- Closes the opening in a robot's side skirt through which a drive wheel is changed; the workshop takes it off often.
- Datum: the floor under the axle; x along the robot, z up.
- Opening: from z = 66 up to 243 at x = ±138, then ±132 up to z = 260, then slanting to ±52 at z = 340. The skirt is 1.5 mm thick, and the cover should lie flush.
- Behind the top edge a ledge reaches down to z = 329, within x = ±52.
- M4 threads in the frame at x = ±128, z = 76.
- The axle, at z = 80, ends 9.4 mm outside the skirt. Its hub is 40 mm across and moves 10 mm up and 12 mm down.
- A dome over the axle end is screwed on from behind with 2.9 mm tapping screws, at 51 mm radius: left, right and above.
- Trolley knocks, wet mopping.
- 200 a year.

Two screws should uncover the wheel, so the cover hangs on the two frame threads at its foot, and its top rests against the ledge. The ledge takes a knock from outside. It can't keep the top from standing outward: that is 263 mm above the screws, so a frame face 1° out of square would set it 4.6 mm proud, where a trolley can catch it. Two tongues of 1.5 mm steel, 20 mm wide, therefore hold the top to 0.5 mm. They are spot-welded behind the middles of the slanting edges and reach 6 mm past them, 5 mm of it behind the skirt. Their ends are bent in 0.8 mm, which leaves 0.4 mm at the skirt's edge for the powder. The cover goes in 9 mm low, where the tongues clear the opening by 1.4 mm and the top already lies on the ledge, and is pushed up before the screws are set.

The rest is a flat blank of 1.5 mm steel, the skirt's own thickness, so both faces are flush once the tongues hold the top. Steel stands trolley knocks better than thin aluminium, and powder coating keeps mop water off. Laser cutting gives the stepped outline without a tool. The cut edges of blank and tongues are broken 0.3 mm by brushing them flat, before they are welded and coated, since powder runs thin on a sharp edge, where mop water would start rust, and hands often hold this one; the program doesn't draw the break. The outline runs about 1 mm inside the opening all round.

The axle sticks out through the cover's plane, so a hole of 76 mm is cut round it. At full rise the hub's top is 30 mm above the hole's centre, which leaves 8 mm. The cover ends 14 mm below the axle, so the hole breaks out at the bottom edge.

Three 3.4 mm holes take the dome's screws from behind, where nobody sees them. The dome therefore comes away with the cover.

CAD program (FreeCAD, mm):

```python
"""Wheel cover."""

import math
import FreeCAD as App
import Part
from FreeCAD import Vector

LEFT, RIGHT = -1, 1
SIDES = (LEFT, RIGHT)
EY = Vector(0, 1, 0)
T_SKIRT = 1.5
CLEAR = {3: 3.4, 4: 4.5, 5: 5.5, 6: 6.6, 8: 9}
HALF_W = 250
Z_SKIRT = 66
COVER_HALF, COVER_STEP, Z_COVER_STEP, Z_COVER_TOP, COVER_TOP_HALF = 138, 6, 243, 340, 52
TONGUE_W, TONGUE_REACH, TONGUE_LAP, TONGUE_BEND, TONGUE_SET = 20, 6, 20, 4, 0.8  # reach past the cover's edge; lap and bend line inside it; the end is set in for the powder
BUMPER_H = 20
Z_BUMPER = Z_SKIRT + BUMPER_H / 2
WHEEL_D = 160
Z_AXLE = WHEEL_D / 2


def polar(r, degrees):
    return r * math.cos(math.radians(degrees)), r * math.sin(math.radians(degrees))


def facet(corners):
    """A flat face through corners."""
    return Part.Face(Part.makePolygon(corners + corners[:1]))


def drill(shape, places, d):
    """Cuts a hole through the cover's sheet at each screw place (x, z)."""
    return shape.cut([Part.makeCylinder(d / 2, T_SKIRT + 2, Vector(x, -HALF_W - 1, z), EY) for x, z in places])


COVER_SCREWS = [(s * 128, Z_BUMPER) for s in SIDES]
DOME_SCREWS = [(u, Z_AXLE + v) for u, v in (polar(51, a) for a in (0, 90, 180))]


def wheel_cover_edge(gap):
    """The wheel cover's outline from its front foot over the top, gap inside the skirt's opening."""
    half = [(COVER_HALF - gap, Z_SKIRT), (COVER_HALF - gap, Z_COVER_STEP - gap), (COVER_HALF - COVER_STEP - gap, Z_COVER_STEP - gap),
            (COVER_HALF - COVER_STEP - gap, Z_COVER_TOP - (COVER_HALF - COVER_STEP - COVER_TOP_HALF) - gap / 2), (COVER_TOP_HALF - gap / 2, Z_COVER_TOP - gap)]
    return [(-x, z) for x, z in half] + half[::-1]


def tongue_place(side):
    """Behind the middle of a slanting edge: the point there, and the direction out past the edge."""
    (x0, z0), (x1, z1) = wheel_cover_edge(1)[5:7]
    past = Vector(side * (z0 - z1), 0, x1 - x0)
    past.normalize()
    return Vector(side * (x0 + x1) / 2, T_SKIRT - HALF_W, (z0 + z1) / 2), past


# The cut edges are broken 0.3 by brushing the flat blanks, before welding and powder. The breaks aren't drawn
cover = facet([Vector(x, -HALF_W, z) for x, z in wheel_cover_edge(1)]).extrude(EY * T_SKIRT)
cover = cover.cut(Part.makeCylinder(38, T_SKIRT + 2, Vector(0, -HALF_W - 1, Z_AXLE), EY))

tongues = []
for s in SIDES:  # spot-welded tongues, which hold the top behind the skirt
    middle, past = tongue_place(s)
    across = past.cross(EY)
    start = middle - across * (TONGUE_W / 2)
    profile = [(-TONGUE_LAP, 0), (-TONGUE_BEND, 0), (TONGUE_REACH, TONGUE_SET),
               (TONGUE_REACH, TONGUE_SET + T_SKIRT), (-TONGUE_BEND, T_SKIRT), (-TONGUE_LAP, T_SKIRT)]
    tongues.append(facet([start + past * u + EY * v for u, v in profile]).extrude(across * TONGUE_W))
cover = cover.multiFuse(tongues).removeSplitter()

cover = drill(cover, COVER_SCREWS, CLEAR[4])
cover = drill(cover, DOME_SCREWS, CLEAR[3])

result = cover
Part.show(result)
```
